The last gear of a steering servo turns the steering horn and the position sensor. Datum: shaft axis, z = 0 at the underside of the lower bearing.

- Lower bearing 5 x 11 x 3, z = 0 to 3, inner ring on a fixed post. Upper bearing 6 x 10 x 2.5, z = 6.65 to 9.15, outer ring in the cover.
- Driven by a 15-tooth pinion, module 0.4, 20°, shift +0.5, 11.0 mm away toward -X, full teeth from z = 1.35 to 4.7. On that axis a wheel of radius 7.53 turns at z = 4.7 to 6.3.
- Room for the teeth: radius 8.37 at z = 1.5, drafted in to 8.34 at z = 4.4.
- Horn: standard 25-tooth spline, 5.9 across, tip at z = 14.1; M3 screw entering up to 7 mm.
- A sensor key, 5 x 3 mm with round ends and 1.8 high, sits with its top at z = 5.0.
- Fixed posts at radius 5.8 on +Y and -Y, from z = 4.7 up, each hollowed for a 1.8 mm peg, must stop it at ±90° from the middle, where the peg points to +X.
- 0.88 N m both ways; 53 N sideways at z = 16.5.
- 10,000 a year.

Wheel, spline, stop and a pocket that isn't round all belong on one short shaft. Metal injection moulding in 42CrMo4 gives them in one shot. Tapping, hardening, grinding of the bearing seats and nickel plating follow.

The centre distance calls for 40 teeth. They are 2.9 mm wide and carry 0.88 / 0.008 = 110 N. The roots have R0.2 fillets, since no hob forms them. The tips reach 8.2 mm, which leaves 0.14 mm of room at their upper edge, where the drafted wall is closest.

The lower bearing is pressed half into the wheel and half into a 13 mm hub under it, so it adds only 1.5 mm of height. Above, a 5.99 mm journal is a push fit in the upper bearing, and the cover lifts off by hand. The shoulder below it is 6.6 mm across, which just clears the neighbouring wheel by 0.17 mm.

A 1.8 mm peg at radius 5.8 meets the posts. The push of 152 N acts about 1 mm above the wheel and bends it with some 265 MPa, which the hardened steel takes. The M3 thread goes 7.6 mm deep, and its drill runs through to the key's pocket.

The part in FreeCAD (millimetres):

```python
"""Output gear. Moulded in steel with its teeth, spline and stop peg, since the shop's hobs are too coarse for the spline.
The part stands on the brief's datum. The heights in the constants count from the underside of the servo's case, 17 mm lower; output_z converts them."""

import FreeCAD as App
import Part
from FreeCAD import Vector
from math import acos, asin, cos, pi, radians, sin, tan

LEAD_IN, SMALL_LEAD_IN = 0.3, 0.2
PRESSURE_ANGLE, BACKLASH = 20, 0.02  # backlash comes off each tooth
STAGE_4 = (0.4, 15, 40, 0.5, BACKLASH)


def wheel_of(stage):
    return stage[0], stage[2], -stage[3], stage[4]


def tip_r(gear):
    return gear[0] * (gear[1] / 2 + 1 + gear[2])


def root_r(gear):
    return gear[0] * (gear[1] / 2 - 1.25 + gear[2])


WHEEL_4_Z, WHEEL_4_T = 18.5, 2.9
WHEEL_4_FILLET = 0.2  # at the roots of its moulded teeth; the other gears get theirs from the hob
SHAFT_TOP, SPLINE_Z, SPLINE_D, SPLINE_EDGE = 31.1, 26.9, 5.9, 0.45
SPLINE_TEETH, SPLINE_ROOT_D, SPLINE_LAND = 25, 5.2, 0.12
MOUTH_D, MOUTH_SINK_D, MOUTH_H = 3.2, 4.2, 1.1
THREAD_D = 3
THREAD_L = 7.6
TAP_DRILL = 2.5
UPPER_BEARING, UPPER_BEARING_Z = (6, 10, 2.5), 23.65  # MR106: bore, outside, width; it bears 220 N at rest and gets 150 at stall
LOWER_BEARING, LOWER_BEARING_Z = (5, 11, 3), 17.0  # 618/5; it bears 280 N at rest and gets 160 at stall
SHOULDER_D, HUB_D, RING_RELIEF, OUTPUT_FLOAT = 6.6, 13, 0.15, 0.15
SHOULDER_Z = UPPER_BEARING_Z - OUTPUT_FLOAT
JOURNAL_D = UPPER_BEARING[0] - 0.01
LOWER_RELIEF_D = 9.6
LOWER_SEAT_D = LOWER_BEARING[1] - 0.012
STOP_D = 1.8
STOP_R = 5.8
STOP_TOP = 23.3
KEY_L = 5
KEY_W = 3
KEY_TOP = 22.0


def polar(r, angle):
    return Vector(r * cos(angle), r * sin(angle), 0)


def tooth_flank(gear):
    """Radius and half tooth angle at the root, and at three points up an involute flank."""
    module, teeth, shift, thinning = gear
    alpha, pitch_r = radians(PRESSURE_ANGLE), module * teeth / 2
    base, root, tip = pitch_r * cos(alpha), root_r(gear), tip_r(gear)
    thick = module * (pi / 2 + 2 * shift * tan(alpha)) - thinning
    start = max(base, root)
    involute = lambda a: tan(a) - a
    half = lambda r: thick / (2 * pitch_r) + involute(alpha) - involute(acos(min(base / r, 1)))
    return [(root, half(start))] + [(r, half(r)) for r in (start, (start + tip) / 2, tip)]


def toothed(gear, fillet):
    """The face of a spur gear with filleted roots, with a tooth on +X."""
    (root, foot), *flank = tooth_flank(gear)
    step = 2 * pi / gear[1]
    centre_r = root + fillet
    turn = asin(fillet / centre_r)  # the angle that a fillet takes up on the root circle
    edges = []
    for middle in (k * step for k in range(gear[1])):
        sides = []
        for side in (-1, 1):
            points = [polar(r, middle + side * half) for r, half in flank]
            centre = polar(centre_r, middle + side * (foot + turn))
            fillet_start = polar(root, middle + side * (foot + turn))
            fillet_middle = centre + polar(fillet, middle + side * (foot + turn / 2 - 3 * pi / 4))
            fillet_end = polar(centre_r * cos(turn), middle + side * foot)
            sides.append([Part.Arc(fillet_start, fillet_middle, fillet_end), Part.LineSegment(fillet_end, points[0]), Part.Arc(*points)])
        rising, falling = sides
        edges += rising
        edges.append(Part.Arc(*[polar(flank[-1][0], middle + side * flank[-1][1]) for side in (-1, 0, 1)]))
        edges += reversed(falling)
        edges.append(Part.Arc(*[polar(root, middle + a) for a in (foot + turn, step / 2, step - foot - turn)]))
    return Part.Face(Part.Wire([e.toShape() for e in edges]))


def serration():
    """The corners of the spline's section: straight flanks, with a land at tip and root."""
    step, tip, root = 2 * pi / SPLINE_TEETH, SPLINE_D / 2, SPLINE_ROOT_D / 2
    at_tip, at_root = SPLINE_LAND / 2 / tip, step / 2 - SPLINE_LAND / 2 / root
    return [polar(r, k * step + a) for k in range(SPLINE_TEETH) for r, a in ((root, -at_root), (tip, -at_tip), (tip, at_tip), (root, at_root))]


def turned(profile):
    """A solid of revolution about Z from its half section, as (radius, z)."""
    points = [Vector(r, 0, z) for r, z in profile]
    face = Part.Face(Part.makePolygon(points + points[:1]))
    return face.revolve(Vector(0, 0, 0), Vector(0, 0, 1), 360)


def seat(d, depth, lead=LEAD_IN):
    """A blind bore from z = 0 upward, with its lead-in."""
    return turned([(0, 0), (d / 2 + lead, 0), (d / 2, lead), (d / 2, depth), (0, depth)])


def slot(length, width, height):
    """A slot along X, centred on the origin, from z = 0 upward."""
    r, c = width / 2, (length - width) / 2
    edges = [
        Part.LineSegment(Vector(-c, -r, 0), Vector(c, -r, 0)),
        Part.Arc(Vector(c, -r, 0), Vector(c + r, 0, 0), Vector(c, r, 0)),
        Part.LineSegment(Vector(c, r, 0), Vector(-c, r, 0)),
        Part.Arc(Vector(-c, r, 0), Vector(-c - r, 0, 0), Vector(-c, -r, 0)),
    ]
    return Part.Face(Part.Wire([e.toShape() for e in edges])).extrude(Vector(0, 0, height))


def output_z(z):
    return z - LOWER_BEARING_Z


top, wheel_z, seat_h = output_z(SHAFT_TOP), output_z(WHEEL_4_Z), LOWER_BEARING[2]
journal, shoulder, spline_z = JOURNAL_D / 2, output_z(SHOULDER_Z), output_z(SPLINE_Z)

corners = serration()
spline = Part.Face(Part.makePolygon(corners + corners[:1])).extrude(Vector(0, 0, top - spline_z))
spline.translate(Vector(0, 0, spline_z))
spline = spline.cut(turned([(SPLINE_D / 2 - SPLINE_EDGE, top), (SPLINE_D / 2 + 0.1, top - SPLINE_EDGE - 0.1), (SPLINE_D / 2 + 0.1, top)]))

shaft = turned([(0, 0), (HUB_D / 2, 0), (HUB_D / 2, wheel_z), (SHOULDER_D / 2, wheel_z), (SHOULDER_D / 2, shoulder), (journal, shoulder),
                (journal, spline_z - LEAD_IN), (SPLINE_D / 2 + 0.01, spline_z), (0, spline_z)])

teeth = toothed(wheel_of(STAGE_4), WHEEL_4_FILLET).extrude(Vector(0, 0, WHEEL_4_T))
teeth.translate(Vector(0, 0, wheel_z))

# stop peg
peg = Part.makeCylinder(STOP_D / 2, STOP_TOP - WHEEL_4_Z - WHEEL_4_T, Vector(STOP_R, 0, wheel_z + WHEEL_4_T))
peg = peg.makeChamfer(SMALL_LEAD_IN, [e for e in peg.Edges if abs(e.BoundBox.ZMin - output_z(STOP_TOP)) < 0.001])

gear = shaft.fuse(teeth).fuse(spline).fuse(peg).removeSplitter()
gear = gear.cut(seat(LOWER_SEAT_D, seat_h))
gear = gear.cut(Part.makeCylinder(LOWER_RELIEF_D / 2, seat_h + RING_RELIEF))
gear = gear.cut(slot(KEY_L, KEY_W, output_z(KEY_TOP)))  # pocket for the key
sink = (MOUTH_SINK_D - MOUTH_D) / 2
gear = gear.cut(turned([(0, top), (MOUTH_SINK_D / 2, top), (MOUTH_D / 2, top - sink), (MOUTH_D / 2, top - MOUTH_H), (THREAD_D / 2, top - MOUTH_H - 0.06), (THREAD_D / 2, top - THREAD_L),
                        (TAP_DRILL / 2, top - THREAD_L), (TAP_DRILL / 2, 0), (0, 0)]))

result = gear.removeSplitter()
Part.show(result)
```
